Needed: the body of a two-stage planetary gearbox that also serves as the fixed gear of both stages. Distances run from the motor's face. A plastic flange there is 11.66 mm across and 3 mm thick. It has four lugs 90 degrees apart, 4.1 mm wide at their tips, 2.5 mm long, tapering 3 degrees a side and reaching 13.2 mm diameter, and midway between them four barbs 2 mm wide and 0.3 mm high, crests from 1.45 to 1.75 mm. An 11.65 mm washer lies from 3.0 to 3.3 mm. Planets of 18 teeth, module 0.2, 25 degrees, orbit at 3.0 mm radius from 3.4 to 4.9 and from 5.9 to 7.4 mm. A nose closes the front: collar 11.6 mm across from 7.5 to 8.05 mm, then 11 mm. The wheel puts 25 N across the axis at 20.3 mm and 35 N mm of torque; 20,000 a year.

Orbit and planets call for a ring of 48 teeth. Moulding it into the wall of an acetal housing gives both stages one true ring, 4.2 mm long, and the material is slippery and springy enough for a snap. The tips are cut back to 9.25 mm diameter to clear the planets' roots.

Outside it is 13.2 mm at the motor, flush with the lugs, and 8.6 mm long. The seat for the flange is 11.6 mm, 0.06 mm tight. Its 0.8 mm wall is split by four notches into tabs that spring over the barbs, and a window in each tab catches one. The notches are 0.06 mm narrower than the lugs, so they wedge and take the torque without play.

At the front an 11.56 mm seat centres the nose. The rim is moulded straight and rolled hot over the collar, which needs no screws. Four slides in the mould form the windows. The snap is meant to be closed once.

The part in build123d (millimetres):

```python
"""Gearbox housing."""

from math import acos, cos, pi, radians, sin, tan
from build123d import *

MODULE, PRESSURE_ANGLE, BACKLASH, ROOT_CLEARANCE, TOOTH_LEAD = 0.2, 25, 0.04, 0.06, 0.2
SUN_TEETH = 12
PLANET_TEETH = 18
RING_TEETH = SUN_TEETH + 2 * PLANET_TEETH
RING_TIP_D, RING_TIP_ROUND = 9.25, 0.03  # tips cut back to clear the planets' roots
FACE_W, END_PLAY = 1.5, 0.1
FIRST_CARRIER_T = 0.8
WASHER_T = 0.3
HOUSING_D, HOUSING_L, HOUSING_EDGE_R, HOUSING_DRAFT = 13.2, 8.6, 0.4, 0.5
FLANGE_SEAT_D = 11.6
FLANGE_T = 3
LUGS, LUG_W, LUG_L, LUG_TAPER, LUG_CORNER_R = 4, 4.1, 2.5, 3, 0.4
BARB_H = 0.3
CATCH_Z = 1.25
CATCH_W = 2.3
CATCH_L = 1.35
CATCH_CORNER_R = 0.2
LUG_GRIP = 0.06
NOSE_D = 11
NOSE_COLLAR_D = 11.6
NOSE_COLLAR_L = 0.55
NOSE_GRIP = 0.04
NOSE_LEAD = 0.15
RING_Z = FLANGE_T + WASHER_T
FIRST_STAGE_Z = RING_Z + END_PLAY
FIRST_CARRIER_Z = FIRST_STAGE_Z + FACE_W + END_PLAY
SECOND_STAGE_Z = FIRST_CARRIER_Z + FIRST_CARRIER_T + END_PLAY
OUTPUT_CARRIER_Z = SECOND_STAGE_Z + FACE_W + END_PLAY
NOSE_COLLAR_Z = OUTPUT_CARRIER_Z + NOSE_COLLAR_L
ON_BASE = (Align.CENTER, Align.CENTER, Align.MIN)


def polar(r, angle):
    return r * cos(radians(angle)), r * sin(radians(angle))


def slope(angle):
    return tan(radians(angle))


def section(*points):
    """A half section (radius, z) to revolve about z."""
    with BuildSketch(Plane.XZ) as outline:
        Polygon(*points, align=None)
    return outline.sketch


def gear_outline(teeth, foot_d, tip_d, thinning, phase=0, root_depth=ROOT_CLEARANCE):
    """Involute teeth with rounded roots, the first at the angle phase."""
    alpha, pitch_r = radians(PRESSURE_ANGLE), MODULE * teeth / 2
    base_r, foot_r, tip_r = pitch_r * cos(alpha), foot_d / 2, tip_d / 2
    start_r = max(base_r, foot_r)

    def half_angle(r):
        roll = acos(min(base_r / r, 1))
        on_pitch = (pi / 2 - thinning / MODULE) / teeth
        return (on_pitch + tan(alpha) - alpha - tan(roll) + roll) * 180 / pi

    flank = (start_r, (start_r + tip_r) / 2, tip_r)
    step, foot = 360 / teeth, half_angle(foot_r)
    with BuildSketch() as outline:
        with BuildLine():
            for middle in (phase + k * step for k in range(teeth)):
                for side in (-1, 1):
                    ThreePointArc(*(polar(r, middle + side * half_angle(r)) for r in flank))
                    if foot_r < base_r:
                        Line(polar(foot_r, middle + side * foot), polar(base_r, middle + side * foot))
                Line(polar(tip_r, middle - half_angle(tip_r)), polar(tip_r, middle + half_angle(tip_r)))
                ThreePointArc(polar(foot_r, middle + foot), polar(foot_r - root_depth, middle + step / 2), polar(foot_r, middle + step - foot))
        make_face()
    return outline.sketch


def ring_outline():
    """The room inside the ring gear."""
    root_d = MODULE * (RING_TEETH + 2) + 2 * ROOT_CLEARANCE
    return gear_outline(RING_TEETH, RING_TIP_D + 2 * RING_TIP_ROUND, root_d, -BACKLASH / 2, 180 / RING_TEETH, RING_TIP_ROUND)


def lug_wedges(width, length, reach, start_angle=0):
    """Wedges that cut the notches for the flange's lugs through the wall; width holds at the lugs' tips."""
    foot, tip = (width / 2 + (LUG_L - z) * slope(LUG_TAPER) for z in (0, length))
    with BuildPart() as wedges:
        for k in range(LUGS):
            with BuildSketch(Plane.XZ.rotated((0, 0, start_angle + k * 360 / LUGS)).offset(LUG_W)) as wedge:
                Polygon((-foot, 0), (foot, 0), (tip, length), (-tip, length), align=None)
                fillet(wedge.vertices().group_by(Axis.Y)[-1], LUG_CORNER_R)
            extrude(amount=reach)
    return wedges.part


def lug_notches(reach):
    return lug_wedges(LUG_W - LUG_GRIP, LUG_L + END_PLAY, reach, 180 / LUGS)


def barb_window(reach):
    """The window for one barb, from the axis along +x."""
    with BuildPart() as window:
        with BuildSketch(Plane.YZ):
            with Locations((0, CATCH_Z + CATCH_L / 2)):
                RectangleRounded(CATCH_W, CATCH_L, CATCH_CORNER_R)
        extrude(amount=reach)
    return window.part


rear, front = HOUSING_D / 2, HOUSING_D / 2 - HOUSING_L * slope(HOUSING_DRAFT)
with BuildPart() as housing:
    Cone(rear, front, HOUSING_L, align=ON_BASE)
    fillet(housing.edges().sort_by(Axis.Z)[-1], HOUSING_EDGE_R)
    # seat of the flange, with lead-ins for its barbs and for the planets; its thin wall springs with the four tabs
    seat, tips = FLANGE_SEAT_D / 2, RING_TIP_D / 2
    revolve(section((0, 0), (seat + BARB_H / 2, 0), (seat, BARB_H), (seat, RING_Z), (tips + TOOTH_LEAD, RING_Z),
                    (tips - TOOTH_LEAD, RING_Z + 2 * TOOTH_LEAD), (0, RING_Z + 2 * TOOTH_LEAD)), mode=Mode.SUBTRACT)
    # seat of the nose; the rim is rolled hot over the nose's collar, and clamps it on the ring's end
    collar, lip = (NOSE_COLLAR_D - NOSE_GRIP) / 2, NOSE_D / 2
    revolve(section((0, OUTPUT_CARRIER_Z), (collar, OUTPUT_CARRIER_Z), (collar, NOSE_COLLAR_Z), (lip, NOSE_COLLAR_Z + NOSE_LEAD), (lip, HOUSING_L), (0, HOUSING_L)), mode=Mode.SUBTRACT)
    extrude(ring_outline(), amount=HOUSING_L, mode=Mode.SUBTRACT)
    # notches for the lugs, and windows for the barbs
    add(lug_notches(HOUSING_D), mode=Mode.SUBTRACT)
    window = barb_window(HOUSING_D)
    with PolarLocations(0, LUGS):
        add(window, mode=Mode.SUBTRACT)

result = housing.part
```
